When a busway plug is pushed onto a live busway, two of these contacts must earth its steel box before the power contacts touch, and part after them. They also carry earth fault current until the fuses clear.

Measure from the busway's centre plane, and from the box's flat back, which rests on the busway's front when home. The busway's side lies at 120 and runs 20 deep, with a bare earth pad. Guides allow 0.5 of sideways play. The power contacts meet their bars 23 before home. The back has a 6.6 hole at 158, with bare steel round it. Along the busway, a guide rail ends 16 from that hole on one side, and a bracket begins 20 from it on the other.

The contact must keep its pressure through repeated fitting, with no adjustment, in dry indoor air. We need 2,400 a year.

This is a conductor that must also be a spring, so it is 1.5 mm CuCr1Zr, laser cut, bent and silver plated. It is 24 mm wide, which leaves 4 mm to the rail.

A pad is bolted to the back with an M6 flange bolt. The leg leans inward to a crest 34 mm deep, then flares out to 47 mm. The busway's corner meets the flare about 40 mm before home, 17 mm ahead of the power contacts.

When seated, the busway's edge bends the leg 1.4 mm at a 19.3 mm lever. The 29 mm of pad between bolt flange and bend flexes too, so the force is 125,000 x 6.75 x 1.4 / (19.3² x 35.4) = 90 N. The 0.5 mm of play changes it by about a third.

With that play it bends at most 3.7 mm, as the crest rides over the edge. The same sum gives 70 N there, and 70 x 33.3 / 9 = 259 MPa. Annealed copper would take a set.

The part in CadQuery (millimetres):

```python
"""Ground finger. Drawn free: the busway's side meets it before the stabs touch, and when seated bends it 1.4 outward, for about 90 N.

The origin is the middle of the bolt hole, on the box's back. The busway's centre plane is at x = -158, and depth runs toward -z.
"""

from math import tan
import cadquery as cq

SHEET = 1.5
M6_CLEAR = 6.6
BUSWAY_W = 240
GROUND_X = 158
LEAF_W = 24


def bent(plane, points, t, start, end, r=None):
    """A strip bent along a centre line in a plane, from start to end across it; inside radius r, or t."""
    path = [cq.Vector(*p) for p in points]

    def left(way):
        return cq.Vector(-way.y, way.x) * (t / 2)

    at = path[0] + left((path[1] - path[0]).normalized())
    strip = cq.Workplane(plane).workplane(offset=start).moveTo(at.x, at.y)
    # out along one side, across the end, and back along the other
    for run in (path, path[::-1]):
        ways = [(b - a).normalized() for a, b in zip(run, run[1:])]
        for corner, before, after in zip(run[1:], ways, ways[1:]):
            setback = ((r or t) + t / 2) * tan(before.getAngle(after) / 2)
            at = corner - before * setback + left(before)
            to = corner + after * setback + left(after)
            strip = strip.lineTo(at.x, at.y).tangentArcPoint((to.x, to.y), relative=False)
        at, to = run[-1] + left(ways[-1]), run[-1] - left(ways[-1])
        strip = strip.lineTo(at.x, at.y).lineTo(to.x, to.y)
    return strip.close().extrude(end - start)


m, side = SHEET / 2, BUSWAY_W / 2 - GROUND_X
finger = (
    bent("XZ", [(9, -m), (side + 2, -m), (side - 2.5, -34), (side + 4, -47)], SHEET, -LEAF_W / 2, LEAF_W / 2)
    .faces(">Z")
    .workplane(origin=(0, 0, 0))
    .hole(M6_CLEAR)
)

result = finger
```
